Design the finger of the robot's two-finger claw; 60 a year, the same piece both sides.

Datum: its pivot, an 8 mm pin, 43.5 mm from the claw's centreline. x runs along the finger when it points straight ahead, y toward the other finger. Two links, 15.2 mm apart inside, drive it by a 6 mm pin at (-7.4, 26). They swing it from 15 degrees inward to 63 outward, and the tips must then be at least 220 mm apart. The palm's slot is 26 mm wide.

A rubber pad, 44 x 15 x 3 mm, is glued on the gripping face.

The claw lifts 80 kg by a handle, which must not slip off the ends even when wet. With the claw rolled on its side, one finger may carry all of it at the middle of the pad. In a full squeeze the links pull each finger's pin with 2400 N. It gets knocked, and is hosed down.

All the shape is in one plane, so the finger is cut by laser from plate ground to 15 mm, which fills the links' gap with 0.1 mm a side. Plate as rolled may be over half a millimetre thicker, and would not go in. The material is quenched and tempered 42CrMo4, nickel plated against water.

The blade is 8 mm deep. The hard case is a full squeeze with the claw on its side. The squeeze is 2400 x 27 / 75 = 864 N at the pad's middle, 75 mm from the pivot; the weight adds half of its 785 N to the lower finger and takes half off the upper one, so the lower bears 1257 N. Where the blade leaves its thick root, 24 mm out, the bending is 1257 x 51 / 160 mm3 = 401 MPa against 650.

At the tip a lip 7 mm long stands 10 mm above the pad. It closes behind a handle, so a wet load hangs on steel and not on friction. The finger is 106 mm long; fully open, the lips are about 248 mm apart.

Large hollow curves join blade, pivot boss and link eye, since a sharp corner there would start a crack. Both holes are reamed so much larger that 0.05 mm of play on their pins is left after plating; nickel 0.02 mm thick takes 0.04 mm off a hole.

The part in FreeCAD (millimetres):

```python
"""Finger. The pivot is the origin; the blade runs along X and grips toward +Y. Its lip closes behind a handle, or past the middle of a round thing."""

import math
import FreeCAD as App
import Part
from FreeCAD import Vector

LEFT = (0, 0, -1)
FINGER_L = 106
FINGER_T = 15
FINGER_BLADE = 8
PAD = (44, 3)
FINGER_CRANK = 27
FINGER_CRANK_ANGLE = 16
FINGER_LIP = (7, 10)  # a lip at the tip: its root, and its height over the pad
LINK_PIN_D = 6


def towards(angle, length):
    return length * math.cos(math.radians(angle)), length * math.sin(math.radians(angle))


def leaving_angles(circles):
    """Where a band that runs anticlockwise round circles (x, y, radius) leaves each; a negative radius is a hollow."""
    return [math.degrees(math.atan2(y1 - y0, x1 - x0) - math.acos((r0 - r1) / math.hypot(x1 - x0, y1 - y0))) for (x0, y0, r0), (x1, y1, r1) in zip(circles, circles[1:] + circles[:1])]


def rim(circle, angle):
    x, y = towards(angle, circle[2])
    return Vector(circle[0] + x, circle[1] + y, 0)


def wrap(circle, start, end):
    return (end - start) % 360 if circle[2] > 0 else -((start - end) % 360)


FINGER_PIN = towards(90 + FINGER_CRANK_ANGLE, FINGER_CRANK)  # from the pivot, toward the claw's middle


def around(circles):
    """A face whose edge runs anticlockwise round circles (x, y, radius); a negative radius is a hollow."""
    angles = leaving_angles(circles)
    edges = []
    for k, circle in enumerate(circles):
        start, end = angles[k - 1], angles[k]
        edges.append(Part.Arc(rim(circle, start), rim(circle, start + wrap(circle, start, end) / 2), rim(circle, end)).toShape())
        edges.append(Part.LineSegment(rim(circle, end), rim(circles[(k + 1) % len(circles)], end)).toShape())
    return Part.Face(Part.Wire(edges))


def drill(shape, points, way, d, depth):
    """Holes from points along way."""
    for p in points:
        shape = shape.cut(Part.makeCylinder(d / 2, depth, Vector(*p), Vector(*way)))
    return shape


half, root = FINGER_BLADE / 2, FINGER_L - FINGER_LIP[0]
lip = [(FINGER_L - 5, 5 - half, 5), (root + 1.5, half + PAD[1] + FINGER_LIP[1] - 1.5, 1.5), (root - 2, half + 2, -2)]
profile = around([(0, 0, 10.5), (24, -half - 20, -20), *lip, (20, half + 14, -14), (*FINGER_PIN, 6.5)])
finger = profile.translated(Vector(0, 0, -FINGER_T / 2)).extrude(Vector(0, 0, FINGER_T))
finger = drill(finger, [(0, 0, FINGER_T / 2)], LEFT, 8.05, FINGER_T)
finger = drill(finger, [(*FINGER_PIN, FINGER_T / 2)], LEFT, LINK_PIN_D + 0.05, FINGER_T)

result = finger
Part.show(result)
```
